The drawer of a room-service robot needs a washable container for 10 kg of goods, at least 20 litres. It stands in a metal tray whose floor is at z 267, with M4 threads at (±115, -170) and (±115, 110), and a 10 mm hole at (0, -26) that clears the mark of a moulding's gate; dimensions are in mm from the floor point under the robot's middle, with y rearward and the drawer shut. The tray leaves 294 inside up to z 395. Above that the fixed side plates and their screws leave 318, and nothing may rise past z 540. From front to back the tray is free between y -213 and y 158. The drawer's front panel offers two screw bosses at x ±110, z 490, with their seats at y -208.9. Four M3 screws of the drive belt's clamp, on a 16 mm square about (20, 124), stand up to 2 above the tray, and fitters must reach them from above with the container in place. Yearly need: 3,000.

A deep open tub with screw seats is a natural ABS moulding. Walls are 3 mm and lean outward by 1°, so it draws off its core and also gains width upward.

Inside, the floor measures 278 × 352 mm and the depth is 255 mm, about 25 litres. The rim ends at z 529.

The floor stands 4 mm above the tray, which clears the belt clamp's screw heads. Three ribs and four screw wells bridge that gap and carry the load. The wells also sink the M4 heads below the floor, so goods slide over them. A 30 mm opening above the clamp, closed by a rubber plug, lets a fitter release the belt.

Two screws near the top tie the front wall to the drawer's panel. Their holes lie across the mould's pull, so they are drilled. Large corner radii, 22 mm outside, make wiping easy.

The model, in build123d:

```python
"""Bin."""

import math
from build123d import *

X, Y, Z = Vector(1, 0, 0), Vector(0, 1, 0), Vector(0, 0, 1)
SIDES = (1, -1)
ON_END = (Align.CENTER, Align.CENTER, Align.MIN)
WALL = 3  # walls and floor
RIB, ROOT, SPRUE = 1.8, 0.8, 4.5
DRAFT = 1
BIN_HALF, BIN_Y, BIN_HIGH, BIN_FEET = 142, (-205, 153), 258, 4
BIN_SCREWS, BIN_GATE = [(s * 115, y) for s in SIDES for y in (-170, 110)], (0, sum(BIN_Y) / 2)
BIN_TIES = [(s * 110, 490) for s in SIDES]  # x and z of the screws that tie the drawer front's top to the bin
SHEET = 2
LOWER_DECK_Z = 227
TOWER_Z = LOWER_DECK_Z + SHEET
GROMMET_PLAY = 0.2
GROMMETS = {20: (15, 25, 2), 30: (24, 37, 2.2)}  # by hole: bore, flange, its thickness
DRIVE_GAP = 36  # from the deck that carries the belt drive to the tray's underside
CARRIER_X = 336
DRAWER_DRIVE = Plane((20, -212, TOWER_Z), x_dir=Y, z_dir=Z)
CLEAR = {3: 3.4, 3.5: 4, 4: 4.5, 5: 5.5, 6: 6.6, 8: 9}
BOSS = 7


def slope(degrees):
    return math.tan(math.radians(degrees))


def about(middle, size):
    return middle - size / 2, middle + size / 2


def pins(points, way, d, length, draft=0, mode=Mode.ADD):
    """Round bosses that start at the points with the diameter d and narrow by the draft along way."""
    with Locations(*[Plane(p, z_dir=way).location for p in points]):
        if draft:
            Cone(d / 2, d / 2 - length * slope(draft), length, align=ON_END, mode=mode)
        else:
            Cylinder(d / 2, length, align=ON_END, mode=mode)


def holes(points, way, d, depth, draft=0):
    pins(points, way, d, depth, draft, Mode.SUBTRACT)


def wells(points, way, depth, screw=4):
    """Pockets that sink a screw's seat below the tub's inner floor, from the points down to the tray."""
    mouth = 10 + 2 * depth * slope(DRAFT)
    pins([Vector(p) + way for p in points], way, mouth + 4.5, depth - 1, DRAFT)
    holes(points, way, mouth, depth - WALL, DRAFT)
    holes(points, way, CLEAR[screw], depth)


def round_roots(body, point, way):
    """Fillets at the feet of the ribs and bosses that stand along way on the flat wall through the point."""
    wall = Plane(point, z_dir=way)
    faces = [f for f in body.faces().filter_by(wall) if abs(wall.to_local_coords(f.center()).Z) < 0.001]
    feet = [w for f in faces for w in f.inner_wires() if body.part.distance_to(w.position_at(0.1) + way * ROOT) < ROOT / 4]
    fillet([e for w in feet for e in w.edges()], ROOT)


def tapered(xs, ys, zs, way, draft=DRAFT, radius=0):
    """A box that has its full size at the start and narrows by the draft along way, which is an axis."""
    spans, k = (xs, ys, zs), [abs(v) for v in way].index(1)
    start = [sum(pair) / 2 for pair in spans]
    start[k] = min(spans[k]) if sum(way) > 0 else max(spans[k])
    sizes = [abs(b - a) for a, b in spans]
    with BuildPart() as part:
        with BuildSketch(Plane(tuple(start), x_dir=(X, Y, Z)[(k + 1) % 3], z_dir=way)) as section:
            Rectangle(sizes[(k + 1) % 3], sizes[(k + 2) % 3])
            if radius:
                fillet(section.vertices(), radius)
        extrude(amount=sizes[k], taper=draft)
    return part.part


BIN_FLOOR = TOWER_Z + DRIVE_GAP + SHEET + BIN_FEET
BIN_TIE_Y = BIN_Y[0] - (BIN_TIES[0][1] + BOSS / 2 - BIN_FLOOR) * slope(DRAFT)
BIN_PLUG = DRAWER_DRIVE.from_local_coords((CARRIER_X, 0, BIN_FLOOR + WALL - TOWER_Z))


def bin_body(inset):
    return tapered(about(0, 2 * (BIN_HALF - inset)), (BIN_Y[0] + inset, BIN_Y[1] - inset), (BIN_FLOOR + inset, BIN_FLOOR + BIN_HIGH), Z, -DRAFT, 22 - inset)


def bin_moulding():
    floor = BIN_FLOOR
    with BuildPart() as tub:
        add(bin_body(0))
        fillet(tub.faces().sort_by(Axis.Z)[0].edges(), 8)
        with BuildPart(mode=Mode.PRIVATE) as room:
            add(bin_body(WALL))
            fillet(room.faces().sort_by(Axis.Z)[0].edges(), 8 - WALL)
        add(room.part, mode=Mode.SUBTRACT)
        wells([(x, y, floor + WALL) for x, y in BIN_SCREWS], -Z, WALL + BIN_FEET)
        for x in (-60, 0, 60):
            add(tapered(about(x, RIB), (BIN_Y[0] + 20, BIN_Y[1] - 55), (floor - BIN_FEET, floor + 1), -Z))
        pins([(*BIN_GATE, floor)], -Z, SPRUE, BIN_FEET, DRAFT)  # stub of the sprue
        round_roots(tub, (0, 0, floor), -Z)
        # a plugged opening over the belt clamp's screws, which let the drawer out of its slides
        holes([BIN_PLUG], -Z, 30 + GROMMET_PLAY, WALL)
        holes([BIN_PLUG - SHEET * Z], -Z, GROMMETS[30][1] + 1, WALL - SHEET)
    return tub.part


with BuildPart() as tub:
    add(bin_moulding())
    holes([(x, BIN_TIE_Y, z) for x, z in BIN_TIES], Y, CLEAR[3.5], 2 * WALL)

result = tub.part
```
